Through the hollow motor of a robot joint, the slow output's angle must be brought back to an encoder ring at the rear, and the joint's wires must pass without touching the motor shaft, which spins at 3,030 rpm. Taking the output flange's inner face as zero, the flange is 5 mm thick with a 19 mm bore; inward lie a 20 × 26 × 4 lip seal at 1 to 5 mm, a 20 × 27 × 4 ball bearing at 82.5 to 86.5 mm, both carried by the shaft, and the encoder ring's 19 mm H6 bore from 87.2 mm, with a stop lip at 89.2 mm. The wires twist one turn each way and must be tied just outside the flange; seal and bearing drag may reach 0.05 N m, grease is present, and 9,000 are needed a year.

The seal lip rubs at π × 0.020 × 50.5 = 3.2 m/s, so the track must be hard and smooth. I take drawn 42CrMo4 tube, turn its ends, harden it and grind the seats.

The bore is 17 mm for the wires, which leaves a 1.5 mm wall at the track. With 0.05 N m of drag the tube twists about 7.5 millionths of a radian over 89 mm, or 6 µm at a tool 850 mm away.

The track is 19.99 mm across and slides into the bearing. A 25° cone leads it through seal and bearing. At the front a 0.5 mm shoulder stops on the flange, and the 18.98 mm tail is bonded into its bore. The rear seat is 19.02 mm, a light press for the encoder ring, which can be drawn off again.

The tail stands 7.5 mm out of the flange. A 4 mm window in it leaves an arc of wall, to which a cable tie holds the wires.

The model, in build123d:

```python
"""Large cable tube. The output flange's inner face, the brief's zero, lies at z = -64; inward, toward the encoder ring, is +z."""

import math
from build123d import *

class Large:
    name = "Large"
    r, wall = 58, 3.5
    seam, front = -71, -63.5  # middle of the output coupling; front edge of the housing
    blend = (2, 16)  # between barrel and port: in the crotch, on the flanks
    rim, slope = 38.5, 20  # the cap's seat rises toward the port
    top, tilt, cap_r, cap_edge = 64, 9, 55, 5
    columns, column_r, posts = (45, 135, 225, 315), 49.5, (32, 22, 22, 32)
    gear, gear_r, gear_screw_r, screws, m = 25, 55, 51, 12, 4  # hat-type strain wave gear
    floor, brim, race, ring = -30, 3, 21, 10  # gear seat; widths of brim, main bearing and rigid ring
    ring_r, ring_screw_r, ring_screws, pitch_r, roller_r, roller = 42.5, 38.5, 16, 31.75, 44, 5
    gear_screw, ring_screw, cord, floor_wall = 35, 25, 1, 4.5
    skirt_r, seal_r, seal_w = 44.5, 47.5, 4  # output seal
    stator_r, gap_r, rotor_bore_r, stack, coil, bare = 42.5, 31.5, 25.5, 18, 5.5, 2.2  # frameless motor
    stack_z, sleeve_r, motor_torque = -17, 2.3, 1.85
    shaft_r, end_r, flat, shaft_bore_r, shaft_seal_r = 17.5, 16, 15, 12, 21
    bearing, bearing_r, bearing_w, shim_r, preload, preload_force = "6707", 22, 5, 19.5, 1.5, 100
    brake_force, brake_rate, brake_waves = 165, 25, 6  # N, N/mm; the star slips at 2.1 N m, 210 N m at the joint
    pin_r, star_root, star_waist = 36, (20.5, 2.7, 4.5), (19.3, 16)  # an arm's root: radius, half width, fillet; the ring between two arms: radius, fillet
    tube_r, tube_bore_r, tube_seat_r, tube_bearing, tube_bearing_r = 10, 8.5, 9.5, "6704", 13.5
    tube_seal_r, tube_seal_w = 13, 4
    washer_r, clip_t, clip_w, groove_r = 21, 0.65, 2.4, 15.55  # friction washer; spiral circlip and its groove
    code_r, reader_r, pole_pairs, motor_reader_angle = 28, 24.25, 64, 235  # encoder rings; the readers lie 1.8 inside the master track
    lead_r, lead_angle = 37, 158  # motor lead
    cup_r, fixings, seats, dowels, pad = 43, (75, 165, 195, 285), (35, 145, 215, 325), (180, 300), (52, 128)  # bearing plate's wall, angles on it
    plugs = {"shaft": ((4, -31.5), 0), "port": ((31.5, 0), 90), "motor": ((0, 29.5), 0), "brake": ((-30, -22), 0),
             "wrists": ((20, -25.5), 40)}  # place and angle on the board
    rated, peak, phase_wire, phase_amps = 140, 150, "AWG16 PTFE", 11  # lasting torque: the motor's, geared at 75% efficiency


class Small:
    name = "Wrist"
    r, wall = 38, 3
    seam, front = -53.75, -49
    blend = (3, 11)
    rim, slope = 24, 23
    top, tilt, cap_r, cap_edge = 55, 0, 35, 6
    columns, column_r, posts = (60, 180, 300), 29.5, (22, 22, 22)
    gear, gear_r, gear_screw_r, screws, m = 14, 35, 32, 8, 3
    floor, brim, race, ring = -25.5, 2.5, 14, 6
    ring_r, ring_screw_r, ring_screws, pitch_r, roller_r, roller = 25, 22, 8, 17.8, 27, 3
    gear_screw, ring_screw, cord, floor_wall = 25, 16, 0.6, 3.5
    skirt_r, seal_r, seal_w = 26.5, 28.5, 2.5
    stator_r, gap_r, rotor_bore_r, stack, coil, bare = 25, 17.5, 13, 14, 4, 1.6
    stack_z, sleeve_r, motor_torque = -14, 1.9, 0.42
    shaft_r, end_r, flat, shaft_bore_r, shaft_seal_r = 10, 9, 8.4, 6.5, 13
    bearing, bearing_r, bearing_w, shim_r, preload, preload_force = "6704", 13.5, 4, 11.5, 1, 50
    brake_force, brake_rate, brake_waves = 50, 10, 4  # N, N/mm; the star slips at 0.37 N m, 37 N m at the joint
    pin_r, star_root, star_waist = 20.5, (12.5, 1.8, 2), (12, 8)
    tube_r, tube_bore_r, tube_seat_r, tube_bearing, tube_bearing_r = 5, 4, 4.6, "6700", 7.5
    tube_seal_r, tube_seal_w = 7, 3
    washer_r, clip_t, clip_w, groove_r = 12, 0.55, 1.4, 8.7
    code_r, reader_r, pole_pairs, motor_reader_angle = 15, 11.25, 32, 55
    lead_r, lead_angle = 21.3, 230
    cup_r, fixings, seats, dowels, pad = 26, (75, 195, 315), (42, 162, 282), (208, 328), (76, 154)
    plugs = {"shaft": ((0, -18), 0), "port": ((18.5, 1), 90), "motor": ((-6.8, 15.3), 204), "brake": ((-20, -10), 0)}
    rated, peak, phase_wire, phase_amps = 14, 28, "AWG22 PTFE", 2.2  # lasting torque: the gear's limit


PLATE_LIP = 1.2
FLANGE_T = 5
SHIM_T = 0.3
STAR_T = 1.5
WASHER_T = 1
WAVE_H = 2.5
STAR_CLEAR = 0.5
BUSH_BORE = 5
CUP_H = 14.5
READER = (5, 5, 0.9)
READER_GAP = 0.4
MOTOR_READER = (2.1, 12.5, 9)
CODE_T = 2.5
CODE_WEB = 1.5
CODE_LIP, LEAD_IN_ANGLE = 0.5, 25  # the output ring's lip stops on the cable tube's end; the tube's cone leads it into seal and bearing
TIE_W, TIE_TAIL, TIE_BED = 4, 7.5, 2  # window for a cable tie in the cable tube's tail
for j in (Large, Small):
    j.race_z = j.floor - j.brim - j.race
    j.ring_z = j.race_z - j.ring
    j.screw_seat = j.front + j.m + 0.5
    j.cam_z, j.cam_top = j.ring_z + 1, j.race_z + 2
    j.front_z, j.rear_z = j.stack_z - 2.5, j.stack_z + j.stack + 3.5  # the shaft's shoulders at its bearings
    j.shim_z = j.rear_z + j.bearing_w
    j.deck = j.shim_z + SHIM_T + j.preload + PLATE_LIP  # floor of the bearing plate's cup
    j.star_z = j.deck + 0.5 + WASHER_T
    j.code_z = j.star_z + STAR_T + WASHER_T + WAVE_H  # the brake's spring holds the motor encoder's ring against the circlip
    j.clip_z = j.code_z + CODE_WEB
    j.shaft_end = j.clip_z + 2
    j.board_z = j.deck + CUP_H
    j.track_z = j.board_z - READER[2] - READER_GAP  # face of the output encoder's ring
    j.tie_z = j.ring_z - FLANGE_T - TIE_TAIL / 2
    j.board_r = j.column_r + 4
    j.star_r = j.pin_r - BUSH_BORE / 2 - STAR_CLEAR
    j.motor_reader_r = j.code_r + READER_GAP + MOTOR_READER[0] / 2
    j.way_x = j.stator_r + 2  # plate and board are cut back to here for the bus wires


def tan(degrees):
    return math.tan(math.radians(degrees))


def corners(points):
    """A closed outline as (point, middle of the arc that leads to it or None). A third number rounds its corner, or chamfers it if negative."""
    path = []
    for before, here, after in zip(points[-1:] + points[:-1], points, points[1:] + points[:1]):
        p, size = Vector(*here[:2]), here[2] if len(here) > 2 else 0
        a, b = (Vector(*before[:2]) - p).normalized(), (Vector(*after[:2]) - p).normalized()
        half = math.radians(a.get_angle(b)) / 2
        if size > 0:
            reach = size / math.tan(half)
            path += [(p + a * reach, None), (p + b * reach, p + (a + b).normalized() * (size / math.sin(half) - size))]
        else:
            path += [(p - a * size, None), (p - b * size, None)] if size else [(p, None)]
    return path


def outline(points, plane=Plane.XZ):
    path = corners(list(points))
    edges = [Edge.make_three_point_arc(a, middle, b) if middle else Edge.make_line(a, b) for (a, _), (b, middle) in zip(path[-1:] + path, path)]
    return plane * Face(Wire(edges))


def cable_tube_profile(j, stock=0.0):
    """Tail and flange seat, the track of seal and bearing, its lead-in cone, and the encoder ring's seat. stock: on what is ground."""
    z0, neck, track, seat = j.tie_z - TIE_TAIL / 2, j.track_z - CODE_T, j.tube_r - 0.005 + stock, j.tube_seat_r + 0.01 + stock
    cone, end = (j.tube_r - j.tube_seat_r) / tan(LEAD_IN_ANGLE), j.track_z - CODE_LIP
    return [(j.tube_bore_r, z0, -0.3), (j.tube_seat_r - 0.01, z0), (j.tube_seat_r - 0.01, j.ring_z), (track, j.ring_z), (track, neck - cone),
            (seat, neck), (seat, end, -0.2 - stock), (j.tube_bore_r, end, -0.1)]


j = Large

with BuildPart() as tube:
    revolve(outline(cable_tube_profile(j)), Axis.Z)
    with Locations((j.tube_bore_r - TIE_BED - j.tube_r, 0, j.tie_z)):
        Box(2 * j.tube_r, 2 * j.tube_r, TIE_W, mode=Mode.SUBTRACT)

result = tube.part
```
